A spring bar of a trailer hitch swivels on its upright leg in this socket. The leg goes in from below. Datum: centre of the socket's mouth, z up.

- Leg: 32 mm round, 32.14 mm coated.
- The socket is welded into a 50.4 mm hole in a 12 mm plate at the mouth, and against a plate at z = 84 that closes its top.
- The leg presses forward near the top and backward near the mouth, 29 kN each, and swivels in every turn.
- An 8 mm retaining pin slides through the wall at z = 71, 15° outward (left) from straight back. Its spring leaf is fixed by a no. 8 drive screw 49 mm below.
- Grease goes in by a 1/4-28 nipple with a 5 mm stem, reachable from outside.
- Grit and salt water. 10,000 left-hand sockets a year.

Thick S355 tube, 50 mm outside and 84 mm long, fills the space between the plates. It is bored to 33.3 mm. Over the coated leg that leaves 1.16 mm for grease and for the pull of the welds, and the wall is still 8.35 mm thick.

Under 29 kN the leg's ends will bed into the bore by tenths of a millimetre. I accept that in a greased joint that turns slowly. A 1.5 mm chamfer inside the mouth guides the leg in.

The wall's holes are made after welding, so heat does not move them: 8.4 mm for the sliding pin, 3.7 mm for the drive screw, and the nipple's thread. I put the nipple 75° outward at z = 51. There it faces the owner and lies away from the front and back walls that carry the load in straight towing. Its stem ends inside the wall, clear of the leg.

The model, in CadQuery:

```python
"""Left socket."""

import cadquery as cq

TOP_Z, LOWER_Z = 102, 18  # undersides of the plates, from a level 18 below the socket's mouth
SOCKET_D = 50
SOCKET_LENGTH = TOP_Z - LOWER_Z
SOCKET_BORE, SOCKET_LEAD = 33.3, 1.5  # 1-5/16 in: room for grease, the bar's coat and the welds' pull
LATCH_TURN, NIPPLE_TURN = 15, 75  # outward from straight back
LATCH_Z, SCREW_Z, NIPPLE_Z = 71, 22, 51  # above the socket's mouth
LATCH_HOLE = 8.4
SCREW_HOLE = 3.7
NIPPLE_D = 25.4 / 4


def socket_drill(side, turn, z, d):
    """A drill through one wall of a socket, from its axis outward."""
    return (
        cq.Workplane("YZ", origin=(0, 0, z))
        .circle(d / 2)
        .extrude(SOCKET_D)
        .rotate((0, 0, 0), (0, 0, 1), 180 - side * turn)
    )


side = 1

tube = (
    cq.Workplane("XY")
    .circle(SOCKET_D / 2)
    .circle(SOCKET_BORE / 2)
    .extrude(SOCKET_LENGTH)
    .faces("<Z")
    .edges(cq.selectors.RadiusNthSelector(0))
    .chamfer(SOCKET_LEAD)
)
for turn, z, d in ((LATCH_TURN, LATCH_Z, LATCH_HOLE), (LATCH_TURN, SCREW_Z, SCREW_HOLE), (NIPPLE_TURN, NIPPLE_Z, NIPPLE_D)):
    tube = tube.cut(socket_drill(side, turn, z, d))

result = tube
```
